This shaft carries everything that turns once per tune in a musical movement. Positions run to the right from the inner face of the left bearing.

- Bearings: 2.05 mm holes in brass. The left is 2.5 mm long and ends at 0; the right runs from 62.2 to 65.2.
- From 3.0 to 16.9 sit a pinion (3.4 mm long), a wheel and four cams with washers. All toothed and cam pieces have 3.05 mm square bores and must keep their angles.
- An M2.5 nut, 2 mm high, clamps this stack from the left.
- From 16.9 to 61.9 a music cylinder is soldered on by two caps with 4.05 mm bores.
- Worst load, when the spring is overwound: 280 N mm, and 40 N sideways at 4.7.
- It turns every 16 to 21 s; 40 a year.

Six pieces must keep their angle to one another, so they share one milled 3 mm square. It ends at 16.9, flush with the cylinder, and the nut clamps the stack against the cylinder's cap. The rest is 4 mm round bar, which the caps fit.

The thread stops where the pinion begins. Under the pinion's first 1.2 mm the shaft is relieved to 1.9 mm, so the nut always tightens on the pinion and not on the end of its thread. The pinion still grips 2.2 mm of square.

That relief is the weak section. With all 40 N on the near pivot, 5.5 mm away, it bends at 40 x 5.5 / 0.67 = 330 MPa, so the bar is 42CrMo4. It carries no driving torque, which enters at the square: 280 / (0.208 x 27) = 50 MPa.

The 2 mm pivots have shoulders 0.15 mm short of each bearing, for free running.

CAD program (CadQuery, mm):

```python
"""Cylinder arbor, upright along Z with its left end down. The left bearing's inner face is at z = -17, so a position from that face is z + 17."""

import cadquery as cq

SQUARE = 3
ARBOR_D = 4
PIVOT_D = 2
LUG_X0, LUG_X1 = -19.5, -17
CYLINDER_X = -0.1
COCK_X0 = 45.2
COCK_T = 3
PINION_X = -14

SQUARE_X, THREAD_X = PINION_X + 1.2, LUG_X1 + 0.15
CYLINDER_ARBOR_PROFILE = [(0, LUG_X0 - 0.3), (PIVOT_D / 2 - 0.3, LUG_X0 - 0.3), (PIVOT_D / 2, LUG_X0), (PIVOT_D / 2, THREAD_X), (1.25, THREAD_X), (1.25, PINION_X), (0.95, PINION_X), (0.95, SQUARE_X), (ARBOR_D / 2, SQUARE_X),
                          (ARBOR_D / 2, COCK_X0 - 0.15), (PIVOT_D / 2, COCK_X0 - 0.15), (PIVOT_D / 2, COCK_X0 + COCK_T - 0.3), (PIVOT_D / 2 - 0.3, COCK_X0 + COCK_T), (0, COCK_X0 + COCK_T)]

arbor = cq.Workplane("XZ").polyline(CYLINDER_ARBOR_PROFILE).close().revolve(360, (0, 0, 0), (0, 1, 0))
around_square = (
    cq.Workplane("XY", origin=(0, 0, SQUARE_X))
    .circle(ARBOR_D)
    .rect(SQUARE, SQUARE)
    .extrude(CYLINDER_X - SQUARE_X)
)

result = arbor.cut(around_square)
```
